Four of these hold a spray tank down on a drone's deck, and the cover over the tank is fixed to them as well. Take the cover's outer face at deck level as zero and measure inward and up.

- Tank: upright side 13.9 mm in, up to 30 mm high, then sloping inward at 45 degrees. The edge between is rounded to a 14 mm radius, so the straight slope starts 4 mm further in. Mouldings vary by about a millimetre.
- Cover: 1.7 mm thick, leaning inward 6 degrees, with a screw hole 12 mm up for an M3 screw square to its face.
- A foam strip under the cover's rim takes the first 2.5 mm.
- Deck: M3 threads 7.5 mm in, 12 mm to each side of the middle.
- Load: 100 N of liquid lifting in a bounce, shared by four, so 25 N upward on each.
- The cover comes off often; the tank seldom. Outdoors, splashed with spray.
- Quantity: 400 a year.

There are only 9 to 12 mm between cover and tank, so one upright block does both jobs. Its toe reaches 9 mm over the tank and bears on the 45 degree slope. Its back follows the cover's inner face, so the cover's screw pulls against solid material. A 4 mm hole there takes a melted-in M3 insert, because a thread in plastic would wear with a cover that comes off often.

The foot is 34 mm long and 6 mm thick, and starts 3 mm in, clear of the foam. Its two screw holes are slots with 2.6 mm between centres, so the clamp can be set to the tank as moulded. Its back has no gap to the cover, though: set 1 mm outward for a large tank, it pushes the cover's thin wall out by as much, and the foot presses about 0.5 mm into the foam. Both give that far.

The slope turns 25 N of lift into 25 N outward as well. At the insert's hole the 14 mm wide block then bends with about 0.9 N m, or 5 MPa, which is little for PA12. Powder printing gives the angled faces and the leaning hole without a tool.

The foot is loaded harder than the block. The two forces tip the clamp about the foot's outer edge with 25 N x 36.5 mm + 25 N x 17.5 mm, or 1.35 N m, and the screws hold it with a lever of only 4.5 mm, so each pulls with 150 N. At 5 mm from the block's side, that bends the foot with 0.75 N m. A section of 10.4 x 4 mm would see 27 MPa, and 35 MPa where the clamp is set 1 mm inward. Printed PA12 breaks at about 48 MPa, and under bounces that recur it should stay below a third of that, 16 MPa. So the foot is 6 mm thick, which brings it to 12 to 15 MPa. It needs M3 x 10 screws, which reach 4 mm below it; 8 mm ones would reach only 2 mm, too little for the deck's threads.

The model, in OpenSCAD:

```openscad
// Tank clamp. A toe that bears on the tank's 45 degree slope; its back takes a screw of the cover (canopy). x = 0 is the cover's outer face at deck level, -x points inward, and z = 0 is the deck.

$fn = 96;

eps = 0.01;
CLEAR = 3.4;
ARM_Z = 300;
PLATE = 2;
HUB_GAP = 44;
CEILING_Z = ARM_Z + HUB_GAP / 2;
DECK_Z = CEILING_Z + PLATE;
CANOPY_WALL = 1.7;
RIM_SEAL_W = 3;
FLANK_TURN = -6;
FLANK_LEAN = 6;
FLANK_FROM = [146, -105];
CANOPY_SCREW_Z = 12;
TANK_HEAD = [[132, -105, DECK_Z], [132, -105, 354]];
TANK_CLAMP_L = 34;
TANK_CLAMP_FOOT = 6;  // at 4, the screws' pull would overstress it
TANK_CLAMP_SCREWS = [[-7.5, -12], [-7.5, 12]];

flank = (TANK_HEAD[0][0] - FLANK_FROM[0]) * cos(FLANK_TURN);
knee = TANK_HEAD[1][2] - DECK_Z;

function skin(z) = [-CANOPY_WALL / cos(FLANK_LEAN) - z * tan(FLANK_LEAN), z];

// A block between two sizes on each axis, with its upright edges rounded.
module block(xs, ys, zs, radius) {
    translate([xs[0], ys[0], zs[0]])
        linear_extrude(zs[1] - zs[0])
            offset(r = radius) offset(delta = -radius)
                square([xs[1] - xs[0], ys[1] - ys[0]]);
}

module slot(length, d) {
    hull()
        for (x = [-length / 2, length / 2])
            translate([x, 0]) circle(d = d);
}

difference() {
    union() {
        rotate([90, 0, 0])
            linear_extrude(14, center = true)
                polygon([
                    [flank + 0.5, 0],
                    [-RIM_SEAL_W, 0],
                    [-RIM_SEAL_W, TANK_CLAMP_FOOT],
                    skin(TANK_CLAMP_FOOT + 1),
                    skin(knee + 5),
                    [flank + 2, knee + 11],
                    [flank - 9, knee + 13],
                    [flank - 9, knee + 9],
                    [flank + 0.5, knee - 0.5]
                ]);
        block([flank + 0.5, -RIM_SEAL_W], [-TANK_CLAMP_L / 2, TANK_CLAMP_L / 2], [0, TANK_CLAMP_FOOT], 2);
    }

    for (at = TANK_CLAMP_SCREWS)
        translate([at[0], at[1], -eps])
            linear_extrude(TANK_CLAMP_FOOT + 2 * eps)
                slot(2.6, CLEAR);  // set to the tank as moulded

    rotate([0, -FLANK_LEAN, 0])
        translate([0, 0, CANOPY_SCREW_Z])
            rotate([0, -90, 0])
                cylinder(d = 4, h = 9.5);
}
```
